Hull of a 1/24 radio-controlled tracked vehicle. Datum: front wheel axis at the centre plane; x ahead, y left, z up, mm.

- Drive drums seat at y ±22, x 0: spigot 12.7 x 14.7 x 2, four 2.2 tapping screws on a 25 circle.
- Through axles: 5 mm at x -36, -72, -108; 8 mm at x -144, movable 1.5 ahead and 3 back by M3 screws at y ±14.
- Deck underside at z 25.5. 2.9 screws at x, y (-4, ±18), (-140, ±18), (-50, -18), (-71, 16). Locating hole and slot, 2.8 wide, at (3, ±19.5).
- Blade bracket on the front at x 6, 34 wide and 2.4 thick, its lower edge at z -11.5. 2.9 screws at y, z (±7.5, -7.5); from inside, (±3.5, 15.5).
- Rocker switch at the rear, y 0, z 19: opening 19.3 x 13.
- Loads: 18 N on a wheel at y 53; 12 N per tension screw, up to 60 N on one of them when a single track jams.
- Nothing below z -16.5.
- Dry snow, -5 °C. 20 a year.

The hull ties every axle and drum to one datum, so I make it in one piece: PETG, printed on its floor. Walls are 1.3 mm and the floor 1.2 mm, with material added where loads enter.

An 18 N knock at y 53 puts about 33 N on the nearer wall. Bosses lengthen each axle hole to 3.8 mm, of which 3.2 mm bears between the lead-ins, so the pressure is 33 / (3.2 x 5) = 2.1 MPa. Upright ribs of 1.6 mm back them. The bosses' undersides and the heads of the drum seats slope at 45° and print without support.

At the front the side walls thicken to 4.7 mm, which gives the drums' screws their thread. The rear axle runs in slots with 4.5 mm of travel, and the tail is 3 mm thick under the tension screws. Two 2.6 mm pegs locate the deck. The underside lies at z -14.

The part in CadQuery (millimetres):

```python
"""Tub. Origin at the height of the axles, 68 mm behind the front wheel axis."""

import math
import cadquery as cq

RUN = 0.3
PUSH = 0.2
LEAD = 0.4
M3_CLEAR = 3.4
BIG_CLEAR, BIG_PILOT, BIG_L = 3.2, 2.3, 9.5  # tapping screw 2.9
SMALL_PILOT = 1.75
TEETH, PITCH_R, CLEATS = 15, 16, 58
PITCH = 2 * math.pi * PITCH_R / TEETH
WHEELBASE = (CLEATS - TEETH) / 2 * PITCH
CLEAT_H = 6.5
AXLE_Z, FRONT_X = PITCH_R + CLEAT_H, 68
ROAD_X = [FRONT_X - k * WHEELBASE / 4 for k in (1, 2, 3)]
IDLER_X = FRONT_X - WHEELBASE
AXLE_D = 5
IDLER_AXLE_D = 8
IDLER_SLACK, IDLER_TAKE_UP = 1.5, 3  # ahead and back; 1 back from where the belt is just taut puts 6 N in each run
TENSION_Y = 14
MOTOR_W = 10
MOTOR_H = 12
DRUM_PCD = 25
COLLAR_T = 1.2
COLLAR_L = 2
DECK_Z = 51
DECK_EDGE = 3
DECK_BACK = -83
DECK_SCREWS = [(x, y) for x in (-72, 64) for y in (-18, 18)] + [(18, -18), (-3, 16)]  # each is free from above
DECK_PEGS, PEG_D = [(71, -19.5), (71, 19.5)], 2.6  # right, left
TUB_Y, TUB_WALL, TUB_FLOOR_T = 22, 1.3, 1.2
TUB_TOP, TUB_BOTTOM = DECK_Z - DECK_EDGE - AXLE_Z, -14  # from the axles
TUB_FRONT = 74
TAIL_X, TAIL_H, TAIL_T = -86.5, 8, 3  # the seat of the tension screws
CHEEK_Y, CHEEK_BACK, CHEEK_FRONT, CHEEK_NOSE, CHEEK_STEP = 17.3, 56, 76, 79.5, (16, 12.5)
AXLE_RIB_T, AXLE_BOSS_Y, AXLE_BOSS_T, BOSS_D = 1.6, 18.2, 2, 6.5
SWITCH_W = 19
SWITCH_H = 12.7
SWITCH_Z = DECK_Z - DECK_EDGE - (SWITCH_H + RUN) / 2
PIVOT_Z = 47.5
PIVOT_GAP = 19
BRACKET_T = 2.4
BRACKET_BOTTOM = 11
FOOT_SCREW, RIB_SCREW = (7.5, 15), (3.5, PIVOT_Z - PIVOT_GAP / 2)  # y, z: one from the front, one from inside the tub
NOSE_T = 2.6


def side_plane(y):
    """Sketched in x and z; its normal points to -y."""
    return cq.Workplane("XZ", origin=(0, y, 0))


def cross_plane(x):
    """Sketched in y and z; its normal points to +x."""
    return cq.Workplane("YZ", origin=(x, 0, 0))


def block(x, y, z):
    size = (x[1] - x[0], y[1] - y[0], z[1] - z[0])
    return cq.Workplane("XY").box(*size, centered=False).translate((x[0], y[0], z[0]))


def bore(body, plane, point, diameter, depth):
    """A hole down from a point of the plane, with its lead-in."""
    return body.copyWorkplane(plane).pushPoints([point]).cskHole(diameter, diameter + 2 * LEAD, 90, depth)


def stud(diameter, length):
    """A pin up from z = 0 with a chamfered end."""
    return cq.Workplane("XY").circle(diameter / 2).extrude(length).faces(">Z").edges().chamfer(LEAD)


inner, tail, mitre = TUB_Y - TUB_WALL, TAIL_H / 2, TUB_WALL * math.sqrt(2)
floor, front, back = TUB_BOTTOM + TUB_FLOOR_T, TUB_FRONT - TUB_WALL, DECK_BACK + TUB_WALL

hull = [(DECK_BACK, TUB_TOP), (DECK_BACK, tail + DECK_BACK - TAIL_X), (TAIL_X, tail), (TAIL_X, -tail),
        (TAIL_X - TUB_BOTTOM - tail, TUB_BOTTOM), (TUB_FRONT, TUB_BOTTOM), (TUB_FRONT, TUB_TOP)]
envelope = side_plane(0).polyline(hull).close().extrude(-TUB_Y)
pad = tail + TAIL_T - mitre
room = [(back, TUB_TOP), (back, tail + back - TAIL_X - mitre), (TAIL_X + TAIL_T, pad), (TAIL_X + TAIL_T, -pad),
        (TAIL_X + mitre - floor - tail, floor), (front, floor), (front, TUB_TOP)]
tub = envelope.cut(side_plane(0).polyline(room).close().extrude(-inner))
cheek = [(CHEEK_BACK, TUB_BOTTOM), (CHEEK_FRONT, TUB_BOTTOM), (CHEEK_NOSE, -CHEEK_STEP[1] + 2), (CHEEK_NOSE, CHEEK_STEP[1]),
         (CHEEK_FRONT, CHEEK_STEP[0]), (CHEEK_FRONT, TUB_TOP), (CHEEK_BACK + 4, TUB_TOP), (CHEEK_BACK, CHEEK_STEP[1])]
tub = tub.union(side_plane(CHEEK_Y).polyline(cheek).close().extrude(CHEEK_Y - TUB_Y))

# Axle bosses on upright ribs; the idlers' axle slides in a slot
slot = (IDLER_X + (IDLER_SLACK - IDLER_TAKE_UP) / 2, IDLER_AXLE_D + RUN, IDLER_SLACK + IDLER_TAKE_UP)
for x, diameter, travel in [(x, AXLE_D + PUSH, 0) for x in ROAD_X] + [slot]:
    half = diameter / 2 + AXLE_BOSS_T
    boss = [(inner, half), (AXLE_BOSS_Y, half), (AXLE_BOSS_Y, -half), (inner, AXLE_BOSS_Y - inner - half)]
    stiffening = (
        cross_plane(x).polyline(boss).close().extrude(half + travel / 2, both=True)
        .union(block((x - AXLE_RIB_T / 2, x + AXLE_RIB_T / 2), (AXLE_BOSS_Y, inner), (TUB_BOTTOM, TUB_TOP)))
        .intersect(envelope)
    )
    tub = tub.union(stiffening)
    for y, wider, depth, taper in ((TUB_Y, 0, TUB_Y - AXLE_BOSS_Y, 0), (TUB_Y, 2 * RUN, RUN, 45), (AXLE_BOSS_Y, 2 * RUN, -RUN, 45)):
        opening = side_plane(y).center(x, 0)
        if travel:
            opening = opening.slot2D(travel + diameter + wider, diameter + wider)
        else:
            opening = opening.circle((diameter + wider) / 2)
        tub = tub.cut(opening.extrude(depth, taper=taper))
tub = bore(tub, cq.Workplane("ZY", origin=(TAIL_X, 0, 0)), (0, TENSION_Y), M3_CLEAR, TAIL_T)

# Seat of the motor drum, its head sloped to print
wide, high, deep = (MOTOR_W + RUN + PUSH) / 2 + COLLAR_T, (MOTOR_H + RUN + PUSH) / 2 + COLLAR_T, COLLAR_L + PUSH
seat = [(TUB_Y, -high), (TUB_Y, high + deep), (TUB_Y - deep, high), (TUB_Y - deep, -high)]
tub = tub.cut(cross_plane(FRONT_X).polyline(seat).close().extrude(wide, both=True))
tub = tub.cut(
    side_plane(TUB_Y).center(FRONT_X, 0)
    .rect(MOTOR_W + 2 * RUN, MOTOR_H + 2 * RUN)
    .polarArray(DRUM_PCD / 2, 45, 360, 4).circle(SMALL_PILOT / 2)
    .extrude(TUB_Y - CHEEK_Y)
)

# Bosses for the bracket's and the deck's screws
half, reach = BOSS_D / 2, BIG_L - BRACKET_T + 1
tub = (
    tub
    .union(block((TUB_FRONT - NOSE_T, TUB_FRONT), (0, CHEEK_Y), (floor, TUB_TOP)))
    .union(block((TUB_FRONT, TUB_FRONT + BRACKET_T - LEAD), (0, CHEEK_Y), (TUB_BOTTOM, BRACKET_BOTTOM - AXLE_Z)))
    .union(block((TUB_FRONT - reach, TUB_FRONT), (FOOT_SCREW[0] - half, FOOT_SCREW[0] + half), (floor, FOOT_SCREW[1] - AXLE_Z + half)))
)
nose = cq.Workplane("YZ", origin=(TUB_FRONT, 0, -AXLE_Z))
tub = bore(tub, nose, FOOT_SCREW, BIG_PILOT, reach)
tub = bore(tub, nose, RIB_SCREW, BIG_CLEAR, NOSE_T)
tub = tub.union(stud(PEG_D, DECK_EDGE - 0.5).translate((*DECK_PEGS[1], TUB_TOP)))
tub = tub.mirror("XZ", union=True)
top = cq.Workplane("XY", origin=(0, 0, TUB_TOP))
for x, y in DECK_SCREWS:
    edge = abs(y) - half
    boss = [(inner, TUB_TOP), (edge, TUB_TOP), (edge, TUB_TOP - BIG_L), (inner, TUB_TOP - BIG_L - inner + edge)]
    boss = [(math.copysign(u, y), z) for u, z in boss]
    tub = tub.union(cross_plane(x).polyline(boss).close().extrude(half, both=True))
    tub = bore(tub, top, (x, y), BIG_PILOT, BIG_L)
tub = tub.cut(
    cq.Workplane("XY").box(3 * TUB_WALL, SWITCH_W + RUN, SWITCH_H + RUN)
    .translate((DECK_BACK, 0, SWITCH_Z - AXLE_Z))
)

result = tub
```
